Two CRPS power supplies, 73.5 x 185 x 40 mm and about 1 kg each, sit one above the other in a server and are swapped from behind without tools. The housing that guides them stands on a steel floor, under a lid 84 mm above it. From the supplies' middle plane, that floor and their rear faces: the undersides are 0.1 and 41.6 mm up, and a separate shelf will be welded in for the upper one. Seen from the server's front, each has a sprung latch on its right side, 8 mm high, 20 mm above its underside, which holds 9 mm ahead of the rear face. A 98 mm wide power board stands 201 mm ahead, with M3 screws 44.5 mm to each side, 20.7 and 72.7 mm up. A side wall is 55.5 mm to the right, seen the same way; the gap beside it must be closed, and takes an M3 lock screw at 46.5, 72.2 mm up. The supplies draw air in at their front ends. Build 2,500 a year.

The floor already closes the underside, so the housing can be a hat: two walls, a roof and two feet that are spot welded down. It is 1 mm galvanised steel, punched flat and folded on a gooseneck tool.

The walls are 74.1 mm apart, which gives each supply 0.3 mm of play a side. Bridges pressed 2.5 mm inwards stop the supplies' front ends, so the push of the hand goes into steel and not into the power board. In the right wall a window for each latch ends 0.3 mm behind its holding edge.

At the front the walls turn outwards into flanges, with four drawn M3 collars for the power board. Behind that board, slots 5.5 mm wide and 28 mm high let air in from both sides. At the rear, the right wall turns out to 0.3 mm from the side wall. This flange carries the collar for the lock screw and closes the gap. Its bend has to end short of the foot and the roof, 3.7 mm above the floor and 4.3 mm under the lid, and a flange no longer than the bend would leave two openings 17 mm wide. So outside the bend it runs down to 0.5 mm above the floor and up to the height of the roof, which leaves a slit of 1.1 mm under the lid, as over the roof itself, and a notch about 3 mm high at each end of the bend. The flange's lower corner is bevelled by 1 mm, to clear a bend where the floor meets the side wall.

CAD program (CadQuery, mm):

```python
"""Supply bay. Two CRPS bays, one above the other, about their middle plane.

The floor's top is at z = 3.3 and the supplies' rear faces are at y = 666; +x is to the right, seen from the front.
"""

import cadquery as cq

SIDES = (-1, 1)
T, R = 1.0, 1.0  # chassis sheet and its inside bend radius
BEND = T + R
PAN_X = 218.5
PAN_Z = 2.3
PSU, PSU_X, PSU_ZS, PSU_BACK = (73.5, 185, 40), 162, (3.4, 44.9), 666  # CRPS
PSU_FRONT = PSU_BACK - PSU[1]
PSU_PLAY = 0.3
BAY_X, BAY_TOP, BAY_FOOT = PSU[0] / 2 + PSU_PLAY, 86.2, 12
POWER_Y = 465
POWER_W = 98
POWER_SCREWS = [(s * 44.5, z) for s in SIDES for z in (24, 76)]
CAM_TAB_ZS = (70, 81)
THUMB_X = 208.5
THUMB_Z = sum(CAM_TAB_ZS) / 2


def box(xs, ys, zs):
    """A block between two values on each axis."""
    return (
        cq.Workplane("XY")
        .box(*(abs(v[1] - v[0]) for v in (xs, ys, zs)))
        .translate(tuple(sum(v) / 2 for v in (xs, ys, zs)))
    )


def span(middle, size):
    return middle - size / 2, middle + size / 2


def across(y):
    """Sketch plane at depth y, with x and z as its axes; its normal points to the front."""
    return cq.Workplane("XZ", origin=(0, y, 0))


def folded(plane, corner, end, length):
    """Sheet with one square bend, from its outside corner to the ends of its two legs."""
    (cx, cy), (ex, ey) = corner, end
    u = 1 if ex > cx else -1
    v = 1 if ey > cy else -1
    return (
        plane.moveTo(ex, cy)
        .lineTo(cx + u * BEND, cy)
        .tangentArcPoint((cx, cy + v * BEND), relative=False)
        .lineTo(cx, ey)
        .lineTo(cx + u * T, ey)
        .lineTo(cx + u * T, cy + v * BEND)
        .tangentArcPoint((cx + u * BEND, cy + v * T), relative=False)
        .lineTo(ex, cy + v * T)
        .close()
        .extrude(length)
    )


COLLAR = {"tap": 3, "h": 1.1}
LEDGE = {"l": 16, "w": 3, "h": 2.5}

LATCH_Y, LATCH_Z = PSU_BACK - 9, 20

x, z0 = BAY_X + T, PAN_Z + T
middle = (z0 + BAY_TOP) / 2
foot, side = BAY_X + BAY_FOOT, PAN_X - T - PSU_X - 0.3
depth = PSU_BACK - POWER_Y - 2 * BEND

# roof, walls and feet
bay = folded(across(PSU_BACK - BEND), (x, BAY_TOP), (0, middle), depth)
bay = bay.union(folded(across(PSU_BACK - BEND), (-x, BAY_TOP), (0, middle), depth))
for s in SIDES:
    bay = bay.union(folded(across(PSU_BACK - BEND), (s * BAY_X, z0), (s * foot, middle), depth))

# front and back flanges
for s in SIDES:
    bay = bay.union(
        folded(
            cq.Workplane("XY", origin=(0, 0, 18)),
            (s * BAY_X, POWER_Y),
            (s * (POWER_W / 2 + 0.5), POWER_Y + T / 2 + 5),
            64,
        )
    )
bay = bay.union(
    folded(cq.Workplane("XY", origin=(0, 0, 7)), (BAY_X, PSU_BACK), (side, PSU_BACK - 5), 76)
)
# outside its bend the back flange is longer, to close the gap; the bevel clears a bend between floor and side wall
closure = box((BAY_X + BEND, side), (PSU_BACK - T, PSU_BACK), (z0 + 0.5, BAY_TOP))
bay = bay.union(closure.edges(">X and <Z").chamfer(1))

for z in PSU_ZS:
    bay = bay.cut(box((BAY_X, BAY_X + T), (LATCH_Y - 6, LATCH_Y + 0.3), span(z + LATCH_Z, 9)))  # latch seat
    bay = bay.cut(box(span(0, 2 * foot), (POWER_Y + 5.5, PSU_FRONT - 5), span(z + 21, 28)))  # air inlets

# tapped collars
tap, h = COLLAR["tap"], COLLAR["h"]
thumb = [(THUMB_X - PSU_X, THUMB_Z)]
bay = (
    bay.union(across(POWER_Y + T).pushPoints(POWER_SCREWS).circle((tap + T) / 2).extrude(-h))
    .union(across(PSU_BACK - T).pushPoints(thumb).circle((tap + T) / 2).extrude(h))
    .cut(across(POWER_Y).pushPoints(POWER_SCREWS).circle(tap / 2).extrude(-(T + h)))
    .cut(across(PSU_BACK).pushPoints(thumb).circle(tap / 2).extrude(T + h))
)

# bridges pressed into the bay as ledges
half, rise = LEDGE["l"] / 2, LEDGE["h"]
for s in SIDES:
    for z in PSU_ZS:
        raised = (
            across(PSU_FRONT)
            .polyline(
                [
                    (s * BAY_X, z + 26 - half),
                    (s * BAY_X, z + 26 + half),
                    (s * (BAY_X - rise), z + 26 + half - rise),
                    (s * (BAY_X - rise), z + 26 - half + rise),
                ]
            )
            .close()
            .extrude(LEDGE["w"])
        )
        bay = bay.union(raised).cut(raised.translate((s * T, 0, 0)))

result = bay
```
